- Closes the back of a powered artificial hand over its electronics. Worn outdoors, in rain.
- Datum: wrist bending axis; x to the fingertips, y to the little finger, z out of the back.
- The palm's flat rim lies at z 4.5. Its opening spans x 19.5 to 75 and y -24.3 to 35.5, and reaches out to y -32.5 beyond x 67.8. A silicone gasket is centred 1.9 mm outside that edge and stands 0.35 mm proud.
- Palm sides to meet flush: y -28 to 32.7 at x 21, -34.5 to 40.7 at x 50, -37.5 to 41.1 at x 79, where the knuckle part begins.
- M2 screws at (61.4, -31.5), (63, 36.2) and (14.4, ±17.5).
- Through the back: a button rim, 13 mm across, at (55, 3), with a 15 mm rubber membrane bonded beneath; a window, 8 x 4 mm, at (41, 3).
- Wrist cheeks of 12 mm radius, and the plates inside them, lie outward of y ±11. The wrist bends 45 degrees each way, and no gap may open between them. There the palm's round tongue, 10.5 mm in radius, turns 0.3 mm off the wrist collar, whose roof ends at x -6.1 and is hollow up to z 18.7.
- Stay below z 20.
- 200 a year.

The cover is a curved shell with many local seats, needed 200 times a year, so I print it in resin, with supports inside where they don't show.

- The wall is 1.8 mm. Around the opening it stays solid for at least 2.5 mm above the rim, which gives a stiff flange to squeeze the gasket.
- A flat crown with a sloping facet on each side keeps the top near z 17.7.
- The front edge stops 0.3 mm short of the knuckle part.
- Screw heads sit in 4.3 mm counterbores. Resin under them is 3.2 mm thick, but only 1.2 mm at (63, 36.2), so that screw must be tightened gently.
- The crown is not quite level inside, so a flat 16 mm disc is added under the button for the membrane. The rim's hole is 13.2 mm.
- The wrist's cheeks get 0.3 mm of clearance. Between them a visor reaches back to x 2.4 and slides under the wrist collar as the hand bends back. It lies 0.3 mm above the palm's tongue. With the hand straight it ends 8.5 mm short of the collar's roof, and farther off as the hand bends forward; there only the tongue's round closes the joint.

The part in FreeCAD (millimetres):

```python
"""Back cover."""

import math

import FreeCAD as App
import Part
from FreeCAD import Vector

FAR = 60  # reaches past the piece
GAP = 0.3  # between printed faces that pass each other
PLAY = 0.1  # each side of a piece that slides into a printed pocket
PALM = [(10.5, -24, 25, -12, 10, 16.5, -9, -12, 12, -19), (21, -28, 33, -14, 12, 17.2, -18, -14, 24, -28.5),
        (34, -31.5, 38, -16.5, 13, 17.6, -20, -15, 29, -33), (50, -34.5, 41, -19.5, 13.5, 17.7, -20, -15, 30, -33.5),
        (65, -36.5, 42, -22.5, 14, 17.4, -19.5, -16, 33, -32.5), (79, -37.5, 42.3, -25, 13.5, 16.2, -16, -22, 39, -26),
        (92, -37.8, 42, -28, 13, 12.6, -10, -27, 38, -19.5), (107, -37.6, 40, -30, 12, 6, -8, -28, 35, -15)]
FACET_DROP = 9.5, 11.5  # crown to shoulder on the thumb side and the little side
PALM_RADII = 4, 14, 5, 9, 9, 9, 6, 5
PALM_WALL = 1.8
PARTING, SEAM = 4.5, 79  # the back cover lies above this height and behind this station
VISOR = [(2.4, 21, 15.4, 8.5), (PALM[0][0] + 0.5, 23, 16.3, 6.5)]  # x, width, height, corner
OPENING = [(19.5, -24.3), (67.8, -24.3), (67.8, -32.5), (75, -32.5), (75, 24), (72, 30), (56, 30), (53, 35.5), (40, 34.5), (29, 30.6), (19.5, 27.6)]
COVER_FLANGE, COVER_HOLLOWS = 2.5, [((13.5, 25), (-13.5, 13.5)), ((70, SEAM - GAP - PALM_WALL), (-28, 22))]  # above the flange that presses the gasket
COVER_SCREWS = [(61.4, -31.5, 7.7), (63, 36.2, 5.7)]
REAR_SCREWS = [(14.4, -17.5, 7.7), (14.4, 17.5, 7.7)]
BUTTON_AT = (55, 3)
BEZEL_D = 13
BEZEL_TOP = 18.2
BEZEL_H = 2.4
BUTTON_FLANGE_D = 15
LAMP_AT = (41, 3)
LAMP_L = 8
LAMP_W = 4
WRIST_TONGUE_W = 22
WRIST_TONGUE_R = 10.5
WRIST_CHEEK_R = 12


def rod(a, b, d):
    """A cylinder from a to b."""
    way = Vector(*b) - Vector(*a)
    return Part.makeCylinder(d / 2, way.Length, Vector(*a), way)


def brick(xs, ys, zs):
    """A box between two values on each axis."""
    return Part.makeBox(xs[1] - xs[0], ys[1] - ys[0], zs[1] - zs[0], Vector(xs[0], ys[0], zs[0]))


def both(size):
    return -size / 2, size / 2


def outline(points, radii):
    """A closed flat wire through points, its corners rounded by one radius or by one each."""
    points = [Vector(x, y, 0) for x, y in points]
    radii = radii if isinstance(radii, (tuple, list)) else [radii] * len(points)
    corners = []
    for before, p, after, r in zip(points[-1:] + points, points, points[1:] + points, radii):
        u, v = (before - p).normalize(), (after - p).normalize()
        half = u.getAngle(v) / 2
        middle = (u + v).normalize()
        corners.append((p + u * (r / math.tan(half)), p + middle * (r / math.sin(half) - r), p + v * (r / math.tan(half))))
    edges = []
    for corner, following in zip(corners, corners[1:] + corners):
        edges.append(Part.Arc(*corner).toShape())
        edges.append(Part.LineSegment(corner[-1], following[0]).toShape())
    return Part.Wire(edges)


def station(wire, x):
    """Stands a flat wire up across the piece at x."""
    wire.Placement = App.Placement(Vector(x, 0, 0), App.Rotation(Vector(1, 1, 1), 120))
    return wire


def upright(wire, zs):
    """Extrudes a plan (x, y) between two heights."""
    return Part.Face(wire.translated(Vector(0, 0, zs[0]))).extrude(Vector(0, 0, zs[1] - zs[0]))


def oblong(length, width, radius=None, at=(0, 0)):
    """A rectangle with round corners; without a radius its ends are round."""
    corners = [(at[0] + u * length / 2, at[1] + v * width / 2) for u, v in ((-1, -1), (1, -1), (1, 1), (-1, 1))]
    return outline(corners, min(length, width) / 2 - 0.1 if radius is None else radius)


def palm_body(wall=0):
    """The faceted back and round belly as one loft; with a wall, the room inside."""
    sections = []
    for x, y0, y1, crown0, crown1, top, knee, belly0, belly1, belly in PALM:
        slant = 0.4 * wall
        points = [(crown0 + slant, top - wall), (crown1 - slant / 2, top - wall), (y1 - wall, top - FACET_DROP[1] - 1.6 * slant), (y1 - wall, knee + slant),
                  (belly1 - slant, belly + wall), (belly0 + slant, belly + wall), (y0 + wall, knee + slant), (y0 + wall, top - FACET_DROP[0] - 1.4 * slant)]
        slim = 0.3 if x > SEAM + 20 else 1
        if not wall or x < SEAM + 20:
            sections.append(station(outline(points, [(r - wall) * slim for r in PALM_RADII]), x))
    return Part.makeLoft(sections, True, False, False, 8)


def wrist_clearance():
    """Room for the collar's two cheeks."""
    return [rod((0, side * WRIST_TONGUE_W / 2, 0), (0, side * FAR, 0), 2 * (WRIST_CHEEK_R + GAP)) for side in (-1, 1)]


room = upright(outline(OPENING, 3.2), (PARTING - 1, FAR))
for xs, ys in COVER_HOLLOWS:
    room = room.fuse(brick(xs, ys, (PARTING + COVER_FLANGE, FAR)))
room = room.removeSplitter().common(palm_body(PALM_WALL))

# slides under the collar when the wrist bends back
visor = Part.makeLoft([station(oblong(wide, 2 * top, corner), x) for x, wide, top, corner in VISOR], True)
visor = visor.cut(brick(both(FAR), both(FAR), (-FAR, WRIST_TONGUE_R + GAP)))

cover = palm_body().common(brick((0, SEAM - GAP), (-FAR, FAR), (PARTING, FAR)))
cover = cover.cut(room)
for cheek in wrist_clearance():
    cover = cover.cut(cheek)
cover = cover.fuse(visor).removeSplitter()
seat = rod((*BUTTON_AT, BEZEL_TOP - BEZEL_H - 0.3), (*BUTTON_AT, BEZEL_TOP - 1.5), BUTTON_FLANGE_D + 1)  # flat seat of the membrane
cover = cover.fuse(seat).removeSplitter()
cover = cover.cut(rod((*BUTTON_AT, 0), (*BUTTON_AT, FAR), BEZEL_D + 2 * PLAY))
cover = cover.cut(upright(oblong(LAMP_L + 2 * PLAY, LAMP_W + 2 * PLAY, at=LAMP_AT), (0, FAR)))
for x, y, seat in COVER_SCREWS + REAR_SCREWS:
    cover = cover.cut(rod((x, y, 0), (x, y, FAR), 2.4))
    cover = cover.cut(rod((x, y, seat), (x, y, FAR), 4.3))

result = cover.removeSplitter()
Part.show(result)
```
